A hydraulic wheel motor must be mounted in a tractor's welded box leg. This part is the wall that carries it.

- Datum: the wheel's axis, 385 above the ground.
- The motor enters from the tyre's side. Its 216 mm flange, 17 thick, bears on this wall. A 160 mm pilot passes through it.
- Six M12 screws on a 190 circle hold it, one of them straight above the axis. They go in from the tyre's side, and must be set without a spanner behind the wall.
- The leg's side plates stand 234 apart. They end 140 below the axis. The leg's upper skin meets this wall 377 above the axis.
- The flange's face is 157 from the tyre's middle. Wheel load is 5.2 kN; peak torque is 1,400 N m.
- Mud and water; painted with the leg.
- 100 a year.

Since no nut can be held behind the wall, it must carry the threads itself. That sets the thickness: 15 mm gives an M12 thread 1.25 diameters. I take S355, laser-cut, then tapped.

The plate is 234 x 517 and fills the leg between side plates, foot and upper skin.

Torque is held by friction under the flange. It needs 1,400 / 0.095 = 14.7 kN at the bolt circle. Six screws at about 38 kN and a friction of 0.15 give 34 kN. The wheel load acts 157 mm out and makes 5.2 kN x 0.157 m = 0.82 kN m, which pulls the lowest screw with about 2.9 kN.

The pilot's hole is 161, half a millimetre clear all round, so the laser's cut is good enough. It leaves 8.5 mm to the threads. Above the motor, a rounded window of 130 x 140 takes out 2 kg.

The model, in FreeCAD:

```python
"""Motor plate."""

import math
import FreeCAD as App
import Part
from FreeCAD import Vector

TYRE_R = 385
LEG_HALF = 125
LEG_T = 8
LEG_IN = LEG_HALF - LEG_T
LEG_FOOT = 245
MOTOR_U, MOTOR_PLATE_T, MOTOR_PLATE_TOP = 157, 15, 762
MOTOR_PCD, MOTOR_PILOT, MOTOR_FLANGE_T = 190, 160, 17
LEFT = Vector(-1, 0, 0)


def ring(count, d, start=0):
    return [(d / 2 * math.cos(a), d / 2 * math.sin(a)) for a in (math.radians(start + 360 * k / count) for k in range(count))]


MOTOR_BOLTS = [Vector(MOTOR_U - MOTOR_FLANGE_T, y, z) for y, z in ring(6, MOTOR_PCD, 30)]


def plate(u0, u1, v0, v1, x, thickness):
    return Part.makeBox(thickness, u1 - u0, v1 - v0, Vector(x, u0, v0))


def window(u0, u1, v0, v1, radius):
    box = plate(u0, u1, v0, v1, MOTOR_U - 1, MOTOR_PLATE_T + 2)
    corners = [e for e in box.Edges if e.BoundBox.XLength > MOTOR_PLATE_T]
    return box.makeFillet(radius, corners)


def drill(d, seats, depth=30):
    """Holes along screws."""
    return [Part.makeCylinder(d / 2, depth + 0.5, at + LEFT * 0.5, -LEFT) for at in seats]


p = plate(-LEG_IN, LEG_IN, LEG_FOOT - TYRE_R, MOTOR_PLATE_TOP - TYRE_R, MOTOR_U, MOTOR_PLATE_T)
p = p.cut(drill(MOTOR_PILOT + 1, [Vector(MOTOR_U, 0, 0)]))
p = p.cut(drill(12, MOTOR_BOLTS, 40))
p = p.cut(window(-65, 65, 160, 300, 30))

result = p
Part.show(result)
```
